The control box of an outdoor car charger is closed by a lid, and the seam between them has to keep out dust and water jets (IP65).

- The lid has a groove 2.8 mm wide and 3 mm deep. Its centreline is a rectangle of 93 × 220 mm with corners of R18.5.
- A tongue on the box, 1.4 mm wide, enters the groove by 1.2 mm once the rims meet.
- Only six tapping screws in plastic posts close the lid, so the seal must yield easily.
- The lid is lowered with its groove facing down. The seal must stay in it without glue, so that the box can be opened for repair.
- Temperature runs from −30 °C outside to 80 °C inside.
- 20,000 a year are needed.

With the lid closed, 3 − 1.2 = 1.8 mm is left between tongue and groove floor. A round cord of 2.4 mm is squeezed there by 0.6 mm, a quarter of its height. Its section is 4.5 mm² and the space under the tongue 2.8 × 1.8 = 5.0 mm², so it can spread sideways.

The seam is about 0.6 m long and has six screws, so I take a soft silicone, 40 Shore A. It also stays elastic over the whole temperature range.

I mould the cord as a closed ring, because a cut length would have a joint that could leak. The mould parts round the middle of the cord, away from the lines that seal at top and bottom.

Twelve round nubs, 3.2 mm across, wedge the ring in the 2.8 mm groove while the lid is upside down. They are 1 mm thick and sit at half height, so they too stay off the sealing lines.

The part in OpenSCAD (millimetres):

```openscad
// Seam gasket.

$fn = 96;

BOX_W = 98;
BOX_L = 225;
BOX_R = 21;
GROOVE_IN = 1.1;
GROOVE_W = 2.8;
CORD_D = 2.4;
NUBS = [
    for (s = [-1, 1]) each [
        for (y = [-85, -30, 30, 85]) [s * (BOX_W / 2 - GROOVE_IN - GROOVE_W / 2), y],
        for (t = [-1, 1]) [s * 20, t * (BOX_L / 2 - GROOVE_IN - GROOVE_W / 2)]
    ]
];
eps = 0.01;

// A round cord, d across, along the box's outline moved in by inset.
module cord(inset, d) {
    r = BOX_R - inset;
    x = BOX_W / 2 - BOX_R;
    y = BOX_L / 2 - BOX_R;

    for (s = [-1, 1]) {
        translate([s * (x + r), 0, 0])
            rotate([90, 0, 0])
                cylinder(d = d, h = 2 * y + 2 * eps, center = true);
        translate([0, s * (y + r), 0])
            rotate([0, 90, 0])
                cylinder(d = d, h = 2 * x + 2 * eps, center = true);
    }

    for (mx = [0, 1], my = [0, 1])
        mirror([mx, 0, 0])
            mirror([0, my, 0])
                translate([x, y, 0])
                    rotate_extrude(angle = 90)
                        translate([r, 0])
                            circle(d = d);
}

// Posts, d across, from z0 to z1.
module rounds(places, d, z0, z1) {
    for (p = places)
        translate([p[0], p[1], z0])
            cylinder(d = d, h = z1 - z0);
}

union() {
    cord(GROOVE_IN + GROOVE_W / 2, CORD_D);
    rounds(NUBS, GROOVE_W + 0.4, -0.5, 0.5);  // wedge it in the lid's groove while the box is closed
}
```
